Two small servo motors lie across a robot's forearm, each driving a toothed belt, and each needs a mount that lets the belt be tensioned; that makes 1,200 mounts a year. With the motor's axis as origin, the motor has a 60 mm square flange, a Ø50 pilot 3 mm high and four screw holes on a 70 mm circle at 45°, and its pulley starts 5 mm beyond the flange face. The forearm's milled face is level with that flange face and has a window 68 mm along the belt by 65 mm across, with M4 threads at ±41 mm along and ±26 mm across; the belt's working pull reaches about 130 N, in a closed, dry room.

The mount has to bridge a window and slide along the belt, which a flat plate does. It is laser-cut from S235, tapped and zinc-plated.

Thickness is set from both sides. The 3 mm pilot must not stand through, and the pulley starts at 5 mm. At 4 mm the plate hides the pilot and leaves 1 mm to the pulley. It also gives the motor's M4 screws 4 mm of thread, so their heads lie on the motor's side, away from the belt.

The outline is 98 × 70 mm with 6 mm corners. A 50.5 mm hole locates the pilot; exact centring is not needed, since the belt sets the position. Four slots, 4.5 mm wide, allow ±2 mm along the belt, and the window leaves the 60 mm motor 4 mm each way, so the slots end the travel first.

The part in FreeCAD (millimetres):

```python
"""Wrist motor plate."""

import math
import FreeCAD as App
import Part
from FreeCAD import Vector

METRIC = {3: (0.5, 3.4, 6.5), 4: (0.7, 4.5, 8), 5: (0.8, 5.5, 9.5), 6: (1, 6.6, 11), 8: (1.25, 9, 14), 10: (1.5, 11, 18), 12: (1.75, 13.5, 20), 16: (2, 18, 32)}  # pitch, clearance hole, counterbore


def polar(r, angle, centre=(0, 0)):
    return centre[0] + r * math.cos(math.radians(angle)), centre[1] + r * math.sin(math.radians(angle))


def ring(d, count, start=0, centre=(0, 0)):
    return tuple(polar(d / 2, start + 360 * k / count, centre) for k in range(count))


def grid(u, v, centre=(0, 0)):
    return tuple((centre[0] + a * u, centre[1] + b * v) for a, b in ((1, -1), (1, 1), (-1, 1), (-1, -1)))


def slot(d, start, end):
    """The outline of a slot along x, on z = 0."""
    r = d / 2
    (u1, v), (u2, _) = start, end
    return Part.Wire([
        Part.LineSegment(Vector(u1, v - r, 0), Vector(u2, v - r, 0)).toShape(),
        Part.Arc(Vector(u2, v - r, 0), Vector(u2 + r, v, 0), Vector(u2, v + r, 0)).toShape(),
        Part.LineSegment(Vector(u2, v + r, 0), Vector(u1, v + r, 0)).toShape(),
        Part.Arc(Vector(u1, v + r, 0), Vector(u1 - r, v, 0), Vector(u1, v - r, 0)).toShape(),
    ])


MOTOR_PILOT, MOTOR_PCD, MOTOR_SCREW = 50, 70, 4
MOTOR_PLATE_T = 4
MOTOR_PLATE, MOTOR_PLATE_SLOTS, PLATE_SLOT = (98, 70, 6), grid(41, 26), 4


def tension_slots(spots):
    return tuple(slot(METRIC[4][1], (u - PLATE_SLOT / 2, v), (u + PLATE_SLOT / 2, v)) for u, v in spots)


width, height, corner = MOTOR_PLATE
blank = Part.makeBox(width, height, MOTOR_PLATE_T, Vector(-width / 2, -height / 2, 0))
upright = [e for e in blank.Edges if e.BoundBox.ZLength > MOTOR_PLATE_T / 2]
blank = blank.makeFillet(corner, upright)

cuts = [Part.makeCylinder((MOTOR_PILOT + 0.5) / 2, MOTOR_PLATE_T)]
cuts += [Part.Face(outline).extrude(Vector(0, 0, MOTOR_PLATE_T)) for outline in tension_slots(MOTOR_PLATE_SLOTS)]
cuts += [Part.makeCylinder(MOTOR_SCREW / 2, MOTOR_PLATE_T, Vector(u, v, 0)) for u, v in ring(MOTOR_PCD, 4, 45)]

result = blank.cut(cuts)
Part.show(result)
```
